We need a cover for the front of the right thigh of a toy boxing robot, 60,000 a year, pushed on by a child and knocked about in play. It mounts on one 2.4 mm ribbed peg, 5.2 mm long, that points forward and 41 degrees up from the thigh. Take the peg's root as datum; it lies 2 mm inside the thigh, whose surface rises to 2.2 mm above it beside the peg, so 3.2 mm of the peg stands free. A latch block 5.4 mm wide, centred on the peg, starts 6.3 mm from the peg's axis on the knee side and rises to 6.8 mm above the datum, measured along the peg. On the other side lies the hip drum, 11.4 mm across, its centre 9.5 mm from the peg's axis and 2.6 mm above the datum, measured along the peg; its outer face is 3.8 mm inboard of the peg. The knee guard, 20.7 mm wide with a flat top and bevelled sides, has its level top edge 6.4 mm below the datum, and the two should read as one surface.

One peg has to hold a cover that wraps a crowded thigh, so this is a light shell in injection moulded ABS with 1.3 mm walls. Its section, a flat top with two bevels and short skirts, is 21.2 mm wide to carry on the knee guard's lines, and it is swept round a 28 mm radius to follow the thigh. The lower edge is cut level, 0.2 mm above the guard.

A boss inside takes the peg in a socket 2.6 mm deep. It starts 2.6 mm up the peg, so half the peg's length enters it; less the 0.3 mm lead-ins at the mouth and on the peg's tip, 2 mm is gripped. The boss runs into the skin, and together they close its end, 1.8 mm thick. The socket's floor lands on the peg's tip, which stops the cover at its place: a socket 3 mm deep would leave the tip 0.4 mm short of the floor, and 0.3 mm of further push would close the gap over the knee guard. A 5.8 mm slot passes the latch with 0.2 mm each side. The hip drum stands higher than the skin, so beside it the inboard skirt, the bevel and 2.7 mm of the flat top are cut away, 0.3 mm clear of the drum's face.

The mould opens along the peg's direction, with the piece lying tilted, so the socket needs no slide.

The model, in CadQuery:

```python
"""Right thigh armour, modelled as the left one and mirrored.
The origin is the robot's: on the floor, midway between the legs and below the hips, with x to its left, y to its rear and z up.
The peg's root, the brief's datum, is at (-26.9, -4.2, 47.1)."""

import math
import cadquery as cq

LEAD = 0.3  # lead-in on pegs, sockets and bores
WALL = 1.3
SMALL_PEG = 2.4
ARMOUR_X = 26.9
ARMOUR_CENTRE, ARMOUR_R, ARMOUR_HALF, ARMOUR_PULL = (12.1, 33.9), 28, 10.6, 139
GUARD_ROOT = (-14.6, 40.8)


def polar(r, angle, centre=(0, 0)):
    return centre[0] + r * math.cos(math.radians(angle)), centre[1] + r * math.sin(math.radians(angle))


def armour_section(w=0, skirt=6.2):
    """Across the thigh's armour and the knee guard: flat top, two bevels, short skirts."""
    half = [(ARMOUR_HALF - w, -skirt - w), (ARMOUR_HALF - 0.2 - w, -4.2 - 0.4 * w), (6.2 - 0.4 * w, -w)]
    return half + [(-x, y) for x, y in reversed(half)]


def arch(w, start, end):
    """The armour's section swung about the thigh's centre, from one angle to another."""
    ridge = cq.Plane(
        origin=(ARMOUR_X, *polar(ARMOUR_R, start, ARMOUR_CENTRE)),
        xDir=(1, 0, 0),
        normal=(0, *polar(1, start + 90)),
    )
    return (
        cq.Workplane(ridge)
        .polyline(armour_section(w))
        .close()
        .revolve(end - start, (0, -ARMOUR_R), (1, -ARMOUR_R))
    )


below_guard = cq.Workplane("XY").box(
    160, 40, GUARD_ROOT[1] + 0.1 - 20, centered=(True, False, False)
).translate((0, -30, 20))
armour = arch(0, 113, 172).cut(arch(WALL, 108, 174)).cut(below_guard)

lying = cq.Plane(origin=(0, *ARMOUR_CENTRE), xDir=(1, 0, 0), normal=(0, *polar(1, ARMOUR_PULL)))
hip = (
    cq.Workplane(lying)
    .polyline([(10, 0.4), (20, 0.4), (23.4, 1.8), (23.4, 30), (10, 30)])
    .close()
    .extrude(40)
)
notch = cq.Workplane(lying).center(ARMOUR_X, -18.2).rect(5.8, 23.6).extrude(40)
corner = cq.Workplane(lying).polyline([(33, 14), (38, 9), (38, 14)]).close().extrude(40)
armour = armour.cut(hip)  # round the hip
armour = armour.cut(notch).cut(corner)

# the socket's mouth, with local y along the pull
mouth = cq.Plane(
    origin=(ARMOUR_X, *polar(2.6, ARMOUR_PULL, polar(21, ARMOUR_PULL + 2, ARMOUR_CENTRE))),
    xDir=(1, 0, 0),
    normal=(0, *polar(1, ARMOUR_PULL + 90)),
)
boss = (
    cq.Workplane(mouth)
    .polyline([(0, 0), (4.6 / 2, 0), (4.8 / 2, 3.6), (0, 3.6)])
    .close()
    .revolve(360, (0, 0), (0, 1))
)
socket = (
    cq.Workplane(mouth)
    .polyline([(0, 0), (SMALL_PEG / 2 + LEAD, 0), (SMALL_PEG / 2, LEAD), (SMALL_PEG / 2, 2.6), (0, 2.6)])
    .close()
    .revolve(360, (0, 0), (0, 1))
)
armour = armour.union(boss).cut(socket)  # its floor lands on the peg's tip, which stops the cover

result = armour.mirror("YZ")
```
